Sheets of this kind are stacked into 8 and 9 mm thick cores for the rotor of a stepper motor with 200 steps a turn and two phases. About the shaft's axis, a core presses on a 10 mm knurled seat with a flat 4.4 mm from the centre, and turns inside a 36 mm toothed bore with a 0.075 mm gap. A ring magnet, 32 mm outside and 10.5 mm inside, lies flat between two cores, which must stand half a tooth apart. On the magnet's side each core ends in one sheet of another kind, with four 1.5 mm holes right through it in place of pits and pegs. Each core passes on up to 0.53 N m, in a field that alternates at up to 833 Hz. The yearly need is 3.16 million sheets.

Two hundred steps from two phases need 50 teeth, 7.2° apart. The sheet is 0.5 mm M400-50A steel, stamped in a progressive die that locks the sheets into cores.

The teeth are 0.86 mm wide at the tip, 0.38 of their pitch, and 0.7 mm deep, with tapered flanks and rounded roots that a small punch can survive. The finished rim of 35.85 mm is ground on the assembled rotor, since stamping alone cannot guarantee a 0.075 mm gap. The die leaves 0.1 mm on the tips for this, and so cuts them to 36.05 mm across; the model shows them ground.

The 9.95 mm hole presses on the seat, and its flat, 4.38 mm from the centre, sets the angle. That flat lies 1.8° from the nearest tooth gap. A core that is turned over therefore stands 3.6° on, half a tooth, and one die makes both cores of a pair.

Four half-sheared pegs of 1.5 mm, on a 12 mm radius, hold each sheet to the next, well clear of both hole and teeth. The last sheet's pegs, 0.25 mm high, sink into the holes of the 0.5 mm end sheet, so that none touches the magnet.

The model, in CadQuery:

```python
"""Rotor lamination."""

import math
import cadquery as cq

SHEET = 0.5
LOCK_D, LOCK_H, LOCK_TIGHT = 1.5, 0.25, 0.02  # interlocks: half-sheared pegs, which the die presses into the pits of the next sheet
ROTOR_LOCK_R = 12
BORE_D = 36
TOOTH_W, TOOTH_H, TOOTH_FLANK, ROOT_R = 0.86, 0.7, 15, 0.3  # a tooth is 0.38 of the rotor's pitch
AIR_GAP, ROTOR_TEETH = 0.075, 50
ROTOR_D = BORE_D - 2 * AIR_GAP
CORE_HOLE_D = 9.95
SEAT_FLAT, FLAT_TIGHT = 4.4, 0.02  # from the axis; this flat clocks every core
TOOTH_TURN = 90 / ROTOR_TEETH  # from the flat to the nearest gap, so that a core that is turned over stands half a tooth on


def slope(degrees):
    return math.tan(math.radians(degrees))


def polar(r, degrees):
    """So many degrees clockwise from +y."""
    return r * math.sin(math.radians(degrees)), r * math.cos(math.radians(degrees))


ROTOR_LOCKS = [polar(ROTOR_LOCK_R, 90 * k + 45) for k in range(4)]


def tooth_gap(diameter, pitch):
    """The tapered gap between two teeth, at +y."""
    mouth = diameter / 2 * math.radians(pitch) - TOOTH_W
    lead = 0.5
    top, root = diameter / 2 + lead, diameter / 2 - TOOTH_H
    wide, narrow = mouth / 2 + lead * slope(TOOTH_FLANK), mouth / 2 - TOOTH_H * slope(TOOTH_FLANK)
    profile = (
        cq.Sketch()
        .polygon([(-wide, top), (-narrow, root), (narrow, root), (wide, top), (-wide, top)])
        .vertices("<Y")
        .fillet(ROOT_R)
        .reset()
    )
    return cq.Workplane("XY").placeSketch(profile).extrude(SHEET).val()


def core_hole():
    flat = SEAT_FLAT - FLAT_TIGHT
    half = math.sqrt((CORE_HOLE_D / 2) ** 2 - flat**2)
    return (
        cq.Workplane("XY")
        .moveTo(-half, flat)
        .threePointArc((0, -CORE_HOLE_D / 2), (half, flat))
        .close()
        .extrude(SHEET)
    )


gap = tooth_gap(ROTOR_D, 360 / ROTOR_TEETH)
gaps = (
    cq.Workplane("XY")
    .polarArray(0, TOOTH_TURN, 360, ROTOR_TEETH)
    .eachpoint(lambda loc: gap.moved(loc))
)
pits = cq.Workplane("XY").pushPoints(ROTOR_LOCKS).circle(LOCK_D / 2).extrude(LOCK_H)
pegs = (
    cq.Workplane("XY", origin=(0, 0, SHEET))
    .pushPoints(ROTOR_LOCKS)
    .circle((LOCK_D + LOCK_TIGHT) / 2)
    .extrude(LOCK_H)
)

result = (
    cq.Workplane("XY")
    .circle(ROTOR_D / 2)
    .extrude(SHEET)
    .cut(gaps)
    .cut(core_hole())
    .cut(pits)
    .union(pegs)
)
```
